Suspension cultures are grown in vessels that swirl on a shaking platform. This one is for the 500 mL size.

- Shape to ISO 1773: conical, 105 mm across and 175 mm high.
- Usual filling 150 mL, spread shallow so that the culture can take up gas.
- Holder: the vessel stands on a flat disc of 60 mm. Three spring fingers press on its wall about 36 mm above the bottom, where they expect 93.5 mm across and a wall that leans inward at 16°. It is pushed in and pulled out by hand between them.
- Closure: a foam plug made for a neck of 34 mm outside diameter.
- Motion: 12.7 mm radius at up to 400 rpm.
- Contents must stay visible.
- Sterilised in steam at 121 °C, again and again.
- Five go with each machine, 3,000 a year.

Steam at 121 °C and a clear view point to glass, and borosilicate 3.3 expands so little that repeated heating and cooling doesn't crack it. It is blown in a mould, which gives every flask the same cone for its holder, and annealed to remove the stress of cooling.

The wide base spreads 150 mL to a depth of only about 20 mm, so much of the culture lies near the air. It also keeps the weight low while the flask circles. Up to the neck the flask holds about 560 mL, so the nominal 500 mL fits below it.

The wall is an even 1.8 mm, so it cools evenly. A heel radius of 14 mm avoids a sharp corner, where stress and residue would gather, and lets the base slide between the spring fingers.

The neck is 34 mm outside and 30.4 mm inside for the plug. A bead of 37 mm strengthens the rim, the place most likely to be knocked.

The model, in build123d:

```python
"""Large flask."""

from math import cos, radians, tan
from build123d import *

FLASK_TAPER = 16
LARGE = dict(r=52.5, heel=14, neck=17, h=175, finger=41, wide=26)  # 500 mL conical flask, ISO 1773
FLASK_WALL = 1.8
CUT = Mode.SUBTRACT


def outline(*corners):
    """A polygon; a corner's third number rounds it."""
    with BuildSketch() as shape:
        with BuildLine():
            Polyline([c[:2] for c in corners], close=True)
        make_face()
        for x, y, r in (c for c in corners if len(c) == 3):
            fillet(shape.vertices().sort_by_distance((x, y, 0))[0], r)
    return shape.sketch


def spin(shape, mode=Mode.ADD):
    with BuildSketch(Plane.XZ) as sketch:
        add(shape)
    revolve(sketch.sketch.faces(), Axis.Z, mode=mode)


def flask_radius(size, z):
    """The radius of a flask's cone, z above its bottom."""
    return size["r"] + size["heel"] * (tan(radians(45 + FLASK_TAPER / 2)) - 1) - z * tan(radians(FLASK_TAPER))


def flask_profiles(size):
    """The outside with its beaded rim, and the inside, from the bottom up."""
    foot, neck, h, lean = flask_radius(size, 0), size["neck"], size["h"], radians(FLASK_TAPER)
    shoulder, inner_foot = (foot - neck) / tan(lean), flask_radius(size, FLASK_WALL) - FLASK_WALL / cos(lean)
    return ([(0, 0), (foot, 0, size["heel"]), (neck, shoulder, 20), (neck, h - 5, 2), (neck + 1.5, h - 3, 1), (neck + 1.5, h, 1), (0, h)],
            [(0, FLASK_WALL), (inner_foot, FLASK_WALL, size["heel"] - FLASK_WALL), (neck - FLASK_WALL, shoulder, 20), (neck - FLASK_WALL, h + 1), (0, h + 1)])


size = LARGE

outer, inner = flask_profiles(size)
with BuildPart() as glass:
    spin(outline(*outer))
    spin(outline(*inner), CUT)

result = glass.part
```
